A robot mower finds its position with two satellite antennas, each in a dish on a stalk. This part closes the dish from above.
- Datum: the dish's rim, a flat ring 136.6 mm across.
- A round lip stands 3 mm above the rim, 132.6 mm across its outside.
- The antenna on the axis is 104 mm across and 2 mm high at its base, and its ceramic rises to 14 mm. Two screw heads beside it reach 5.5 mm.
- Signals come from the whole sky, so nothing that conducts may lie above the antenna, and the cover should be even.
- It stays outdoors in sun and rain and must not hold water.
- It need not come off again in service.
- 800 a year.

The signal has to pass through this part, so it is plain ASA with no metal and no paint. ASA also stands sunlight. At 800 a year a small two-part injection mould suits it, with the halves parting at the rim.

The wall is 2.5 mm everywhere, so the antenna looks through the same thickness in each direction and the moulding cools evenly. A 12 mm band with 2° of draft carries a spherical crown 22 mm high. Rain runs off it, and about 17 mm of air is left over the middle of the ceramic.

The outer edge has a 7 mm radius and the inner one 4.5 mm, which keeps the wall constant round the corner.

At the mouth the bore is 133 mm. It slips over the 132.6 mm lip with 0.2 mm all round, which the draft narrows to 0.1 mm at the lip's top. That is the gap for the adhesive. There are no screw bosses.

CAD program (CadQuery, mm):

```python
"""Antenna cap."""

import math
import cadquery as cq

DISH_R = 69
RADOME_WALL = 2.5
ANTENNA_BAND = 12
ANTENNA_CROWN = 22


def tan(degrees):
    return math.tan(math.radians(degrees))


def dome(r, band, high, wall):
    """A cap's outside, or with wall the room inside it: a drafted band under a spherical crown."""
    edge = r - band * tan(2)
    radius = (edge ** 2 + high ** 2) / (2 * high)
    height = 3 * band + high
    crown = cq.Workplane("XY").sphere(radius - wall).translate((0, 0, band + high - radius))
    return (
        cq.Workplane(obj=cq.Solid.makeCone(r - wall, r - wall - height * tan(2), height))
        .intersect(crown)
        .faces("%CONE")
        .edges(">Z")
        .fillet(7 - wall)
    )


result = dome(DISH_R, ANTENNA_BAND, ANTENNA_CROWN, 0).cut(
    dome(DISH_R, ANTENNA_BAND, ANTENNA_CROWN, RADOME_WALL)
)
```
